The slack upper run of a crawler's track chain is lifted by a small toothed wheel on a sprung arm. The chain is 08B with 56 links (pitch 12.7 mm, rollers 8.51 mm, 7.75 mm between inner plates), runs at 7 m/min and presses on the wheel with up to 80 N; at its centre the wheel takes a plain bearing bush 12 mm outside, pressed in, on which it turns. Grease, grit, hot water and degreaser reach it all the time, and the yearly need is 400.

The wheel only guides the chain and transmits no torque, so it can be small. Nine teeth give a pitch radius of 18.6 mm and about 61 rpm. The chain rises and falls slightly over so few teeth, by 6 % of that radius, which a sprung arm follows at this speed. Nine shares no factor with 56, so every tooth meets every roller in turn and wear spreads evenly.

The tooth gaps have 0.25 mm of play round the roller, so a worn chain and some grit still seat. The tips end at 42 mm diameter and are bevelled on both faces. At 7.2 mm the wheel is 0.55 narrower than the space between the plates.

Between the 12 mm bore and the tooth roots 8 mm of metal remains, ample for 80 N and for the press fit. It is turned from 303 stainless and the teeth are milled.

The model, in CadQuery:

```python
"""Tension wheel."""

import math
import cadquery as cq

CHAIN_PITCH = 12.7
ROLLER_D = 8.51
TOOTH_W = 7.2
WHEEL_TEETH = 9
WHEEL_D = 42
WHEEL_PLAY = 0.25
WHEEL_BORE = 12
WHEEL_SKIN = [(WHEEL_D - 6, 0), (WHEEL_D, 1), (WHEEL_D, TOOTH_W - 1), (WHEEL_D - 6, TOOTH_W)]
WHEEL_EYE = [(WHEEL_BORE, 0), (WHEEL_BORE, TOOTH_W)]


def half_section(skin, bore):
    """The section of a turned piece, ready to be revolved about z."""
    return cq.Workplane("XZ").polyline([(d / 2, z) for d, z in skin + bore[::-1]]).close()


def pitch_radius(teeth):
    return CHAIN_PITCH / 2 / math.sin(math.pi / teeth)


def polar(radius, degrees):
    angle = math.radians(degrees)
    return cq.Vector(radius * math.cos(angle), radius * math.sin(angle), 0)


def tooth_gap(teeth, d, play):
    """The gap between two teeth: a roller seat, and two flanks struck from the neighbouring seats."""
    seat, step = ROLLER_D / 2 + play, 360 / teeth
    here, beside = polar(pitch_radius(teeth), 0), polar(pitch_radius(teeth), step)
    flank, reach = CHAIN_PITCH - seat, d / 2 + 0.3
    foot = here + (beside - here).normalized() * seat
    spread = math.degrees(math.acos((reach ** 2 + here.Length ** 2 - flank ** 2) / (2 * reach * here.Length)))
    tip = polar(reach, step - spread)
    middle = beside + ((foot + tip) * 0.5 - beside).normalized() * flank
    return (
        cq.Workplane("XY")
        .moveTo(tip.x, -tip.y)
        .threePointArc((middle.x, -middle.y), (foot.x, -foot.y))
        .threePointArc((here.x - seat, 0), (foot.x, foot.y))
        .threePointArc((middle.x, middle.y), (tip.x, tip.y))
        .lineTo(d, 0)  # well outside the wheel
        .close()
    )


wheel = half_section(WHEEL_SKIN, WHEEL_EYE).revolve(360, (0, 0, 0), (0, 1, 0))
gap = tooth_gap(WHEEL_TEETH, WHEEL_D, WHEEL_PLAY).extrude(TOOTH_W)
for k in range(WHEEL_TEETH):
    wheel = wheel.cut(gap.rotate((0, 0, 0), (0, 0, 1), k * 360 / WHEEL_TEETH))

result = wheel
```
